When a spraying drone is folded for transport, its front side arms swing in beside the frame's rails. This piece holds one arm there. The arm is a painted 40 mm tube. It arrives square to the rail from outside and comes to rest parallel to it, its axis 97 mm from the rail's outer face and level with the rail's middle. The rail is a 40 mm square box with two holes on its centreline, 36 mm apart, for 4.2 mm thread-forming screws.

A person pushes the arm in and pulls it out by hand, several times a day. If the aircraft tilts 15 degrees sideways, the arm pulls outward with about 10 N. It must not scratch the paint. Sun, rain and chemical mist. Yearly need: 2,000.

Snapping over a painted tube every day calls for something springy but stiff enough to stand out 97 mm, so I use a hard elastomer, about 72 Shore D.

The jaws are 6 mm thick and bored 40.2 mm. Their throat is 35.6 mm, so each jaw gives 2.2 mm as the tube passes. Beyond the throat the lips flare to about 46 mm and catch a tube that arrives a little off line. I estimate 18 N of hold against the 10 N asked; this is to be tested.

The stem is hollow, with side walls of 4 to 5 mm, which avoids a thick lump that would sink. The profile is moulded flat, 24 mm wide, so jaws and hollow draw straight out with 0.6 degrees of draft. The foot spreads to 48 mm along the rail to reach both screws. Their holes lie across the draw and are drilled.

The model, in build123d:

```python
"""Arm clip. On the rail."""

from build123d import *

X = Vector(1, 0, 0)
SIDES = (1, -1)
CUT = Mode.SUBTRACT
CLEAR = {2.9: 3.4, 3: 3.4, 3.5: 4, 4: 4.5, 4.2: 4.8, 5: 5.5, 6: 6.2}
CLIP_W = 24
CLIP_WALL = 3
CLIP_SCREW_X = 18
CLIP_JAW, CLIP_THROAT = 6, 35.6
CLIPS = {"Front": (97, 20, 4.2), "Rear": (59.5, 14, 3.5)}  # by the arm that it holds: reach, half height of the foot, screw
TUBE_D = 40


def peg(at, along, d, length, d_end=None):
    plane = Plane(Vector(at), z_dir=along)
    return Solid.make_cone(d / 2, d_end / 2, length, plane) if d_end else Solid.make_cylinder(d / 2, length, plane)


def drill(holes):
    if holes:
        add([peg(*hole) for hole in holes], mode=CUT)


def profile(points, plane=Plane.XY, radius=0):
    if sum(a[0] * b[1] - a[1] * b[0] for a, b in zip(points, points[1:] + points[:1])) < 0:
        points = points[::-1]
    with BuildSketch(plane) as sketch:
        Polygon(*points, align=None)
        if radius:
            fillet(sketch.vertices(), radius)
    return sketch.sketch


def both_sides(half):
    return half + [(x, -y) for x, y in reversed(half)]


def clip_holes(kind):
    return [(Vector(0, 0, s * CLIP_SCREW_X), X, CLEAR[CLIPS[kind][2]], 6) for s in SIDES]


kind = "Front"
drilled = True

jaw, wall, (reach, foot, _) = TUBE_D / 2 + 0.1, CLIP_WALL, CLIPS[kind]
with BuildPart() as clip:
    with BuildSketch():
        add(profile(both_sides([(1, foot - 1), (reach - 8, 21)])))
        with Locations((reach, 0)):
            Circle(jaw + CLIP_JAW)
        add(profile(both_sides([(reach + 6, 24.6), (reach + 19, 27)])))
        with Locations((reach, 0)):
            Circle(jaw, mode=CUT)
        add(profile(both_sides([(reach, CLIP_THROAT / 2), (reach + 10, CLIP_THROAT / 2), (reach + 30, 29)])), mode=CUT)
        add(profile(both_sides([(2, foot - 5), (reach - 21, 16), (reach - 26, 6)]), radius=1), mode=CUT)
    extrude(amount=CLIP_W / 2, both=True, taper=0.6)
    extrude(profile(both_sides([(0, foot), (wall + 0.1, foot)])), CLIP_SCREW_X + 6, both=True, taper=0.6)
    if drilled:
        drill(clip_holes(kind))

result = clip.part
```
